This is the lower case half of an 8 kg bench shaker, which people lift by its lower edges; 1,000 are needed a year. Heights are from the bench, x and y from the case centre, front at -y. Four rubber feet, 20 mm across with tops at 10 mm, sit at (±78, -92) and (±78, 108); their M4 screws pass into an iron chassis, 177 x 245 mm about y = 3, with its underside at 13 mm. The upper case meets it at 32 mm on a 200 x 304 mm outline with a front bowed to R450 and corners of R25 front and R12 rear. That case has a rebate 3.2 mm high from 1.4 mm inside its outline, a front notch 138 x 6 mm and, at x = 25 behind, a gate stub 8 mm wide. Its screw bosses start at (±35, -130), height 62, and (±83, 136), height 112; 4.2 x 13 mm screws enter from below.

The chassis carries the machine, so the base encloses it and spaces the feet, and its walls bear the weight only in lifting. At this volume a straight-pull moulding in flame-retardant ABS gives seats, pillars and lip in one piece.

- **Feet:** each seat is 3 mm of plastic clamped between foot and chassis, so the weight passes in compression. Pockets 22 mm across take the upper halves of the feet.
- **Case screws:** hollow pillars rise to 62 and 112 mm. They open downward with 1 degree of draft, and 3 mm at the top takes the screw head, which leaves 10 mm of a 13 mm screw for the boss.
- **Seam:** a lip 3 mm high and 1.4 mm thick stands 1.6 mm in from the outside, 0.2 mm clear of the rebate. A pocket 10 mm wide and 0.8 mm deep clears the gate stub, so the seam can shut. A tongue fills the front notch with 0.2 mm to spare.
- **Lifting:** shallow spherical scoops raise the lower edge to about 12 mm above the bench at both sides and 13 mm at the front, for fingertips. Half the weight, 39 N, midway between feet 200 mm apart, bends the 3 x 20 mm of side wall above a scoop to about 10 MPa, a quarter of what ABS bears.

Walls are 3 mm, those of the pillars 2.4 mm, with rounded inside corners.

CAD program (build123d, mm):

```python
"""Base."""

import math
from functools import cache
from build123d import *

WIDTH, DEPTH, WALL, DRAFT = 200, 304, 3, 2
BOW_R, FRONT_R, REAR_R, EDGE_R = 450, 25, 12, 4
BASE_Z, SEAM_Z, LIP_H, SEAM_GAP = 5, 32, 3, 0.2
BASE_TAPER, BASE_CHIN = 2, 7
ROOT_R, BOSS_ROOT_R = WALL / 2, 1  # inside the corners where walls meet, and round the screw wells
GATE_X, GATE_W, GATE_POCKET = 25, 8, 0.8  # a pocket in the base's rear edge clears the stub of the housing's gate
SCOOP_R, SCOOP_DEEP, SCOOP_TILT = 300, 6.5, 25
TONGUE_W, TONGUE_H = 138, 6
CASE_SCREWS = [(s * x, y, z) for x, y, z in ((35, -130, 62), (83, 136, 112)) for s in (-1, 1)]
FEET = [(x, y) for x in (-78, 78) for y in (-92, 108)]
FOOT_D = 20
FOOT_H = 10
FOOT_POCKET = 22
DRIVE_Y = 36
CHASSIS_Z = 13
M4_CLEAR = 4.5
UP = (Align.CENTER, Align.CENTER, Align.MIN)


def tan(degrees):
    return math.tan(math.radians(degrees))


def polar(radius, degrees):
    return radius * math.cos(math.radians(degrees)), radius * math.sin(math.radians(degrees))


def turned(*outline):
    """A solid of revolution about Z through (radius, height) points."""
    with BuildPart() as solid:
        with BuildSketch(Plane.XZ):
            Polygon(*outline, align=None)
        revolve(axis=Axis.Z)
    return solid.part


def drafted(width, depth, radius, z, height, draft, floor_r=0):
    """A rounded block from z, which narrows by the draft along its height; floor_r rounds its lower edge."""
    with BuildPart() as block:
        with BuildSketch(Plane.XY.offset(z)):
            RectangleRounded(width, depth, radius)
        extrude(amount=abs(height), dir=(0, 0, math.copysign(1, height)), taper=draft)
        if floor_r:
            fillet(block.faces().sort_by(Axis.Z)[0].edges(), floor_r)
    return block.part


def plan(inset=0, chin=0):
    """The outline of the case at the seam, drawn in all round, and its bowed front further by chin."""
    x, y, bow = WIDTH / 2 - inset, DEPTH / 2 - inset, BOW_R - inset
    front = -y + chin + bow - math.sqrt(bow**2 - x**2)
    with BuildSketch() as outline:
        with BuildLine():
            Polyline((x, front), (x, y), (-x, y), (-x, front))
            ThreePointArc((-x, front), (0, -y + chin), (x, front))
        make_face()
        fillet(outline.vertices().group_by(Axis.Y)[0], FRONT_R - inset)
        fillet(outline.vertices().group_by(Axis.Y)[-1], REAR_R - inset)
    return outline.sketch


def rising(inset, height, draft=DRAFT):
    """The plan, carried up from the seam."""
    with BuildPart() as solid:
        with BuildSketch(Plane.XY.offset(SEAM_Z)):
            add(plan(inset))
        extrude(amount=height, taper=draft)
    return solid.part


def notch(x, y, width, height):
    """The shape of a notch in the upper case's lower edge; the tongue is trimmed to it."""
    with BuildPart() as solid:
        with BuildSketch(Plane.XZ.offset(-y)) as side:
            with Locations((x, SEAM_Z)):
                Trapezoid(width, height, 85, align=(Align.CENTER, Align.MIN))
            fillet(side.vertices().group_by(Axis.Y)[-1], 5)
        extrude(amount=14, both=True)
    return solid.part


@cache
def base_form(inset=0):
    """The solid shape of the base, with a scoop for the fingers under each side and the front."""
    with BuildPart() as form:
        share = 1 - inset / (SEAM_Z - BASE_Z)
        with BuildSketch(Plane.XY.offset(BASE_Z + inset)):
            add(plan(inset + BASE_TAPER * share, BASE_CHIN * share))
        with BuildSketch(Plane.XY.offset(SEAM_Z)):
            add(plan(inset))
        loft(ruled=True)
        fillet(form.faces().sort_by(Axis.Z)[0].edges(), max(EDGE_R - inset, ROOT_R))
        down, out = polar(SCOOP_R - SCOOP_DEEP, SCOOP_TILT)
        with Locations([(s * (WIDTH / 2 - BASE_TAPER + out), DRIVE_Y, BASE_Z - down) for s in (-1, 1)]):
            Sphere(SCOOP_R + inset, rotation=(90, 0, -90), mode=Mode.SUBTRACT)
        with Locations((0, BASE_CHIN + BASE_TAPER - DEPTH / 2 - out, BASE_Z - down)):
            Sphere(SCOOP_R + inset, rotation=(90, 0, -90), mode=Mode.SUBTRACT)
        if inset:
            fillet([e for e in form.edges().filter_by_position(Axis.Z, BASE_Z + SCOOP_DEEP, SEAM_Z - 1) if e.length > WIDTH / 4], ROOT_R - 0.1)
    return form.part


def base_pockets():
    """The seats of the feet and the wells of the case screws, which open downward."""
    hole, foot = M4_CLEAR / 2, FOOT_POCKET / 2
    with BuildPart() as seat:
        add(turned((0, BASE_Z), (foot + 0.3, BASE_Z), (foot, FOOT_H), (hole + 0.05, FOOT_H), (hole, CHASSIS_Z), (0, CHASSIS_Z)))
        fillet(seat.edges().filter_by(GeomType.CIRCLE).sort_by(SortBy.RADIUS)[-2], foot - FOOT_D / 2)
    seats = [seat.part.moved(Location((x, y, 0))) for x, y in FEET]
    wells = [turned((0, BASE_Z), (4.4 + (z - BASE_Z) * tan(1), BASE_Z), (4.4, z - WALL), (hole + 0.05, z - WALL), (hole, z), (0, z)).moved(Location((x, y, 0))) for x, y, z in CASE_SCREWS]
    return seats + wells


floor = BASE_Z + WALL
with BuildPart() as base:
    add(base_form())
    add(base_form(WALL), mode=Mode.SUBTRACT)
    with BuildPart():  # the lip, and the tongue that shows in the front
        add(rising(0, TONGUE_H))
        add(notch(0, -DEPTH / 2 + 5, TONGUE_W - 2 * SEAM_GAP, TONGUE_H - SEAM_GAP), mode=Mode.INTERSECT)
        add(rising(WALL / 2 + SEAM_GAP / 2, LIP_H))
        add(rising(WALL, TONGUE_H, -1), mode=Mode.SUBTRACT)
    with BuildPart() as seats:
        with Locations([(x, y, floor - 1) for x, y in FEET]):
            Cone(FOOT_POCKET / 2 + WALL + 0.3, FOOT_POCKET / 2 + WALL - 0.1, CHASSIS_Z - floor + 1, align=UP)
        fillet(seats.edges().group_by(Axis.Z)[-1], WALL)
    fillet(base.edges(Select.NEW), ROOT_R)
    for x, y, z in CASE_SCREWS:
        with Locations((x, y, floor - 1)):
            Cone(6.8 + (z - floor) * tan(1), 6.8, z - floor + 1, align=UP)
        fillet(base.edges(Select.NEW).filter_by_position(Axis.Z, floor - 0.1, SEAM_Z), BOSS_ROOT_R)
    with Locations((GATE_X, DEPTH / 2)):
        add(drafted(GATE_W + 2, WALL + SEAM_GAP, 0.5, SEAM_Z, -GATE_POCKET, DRAFT), mode=Mode.SUBTRACT)
    add(base_pockets(), mode=Mode.SUBTRACT)

result = base.part
```
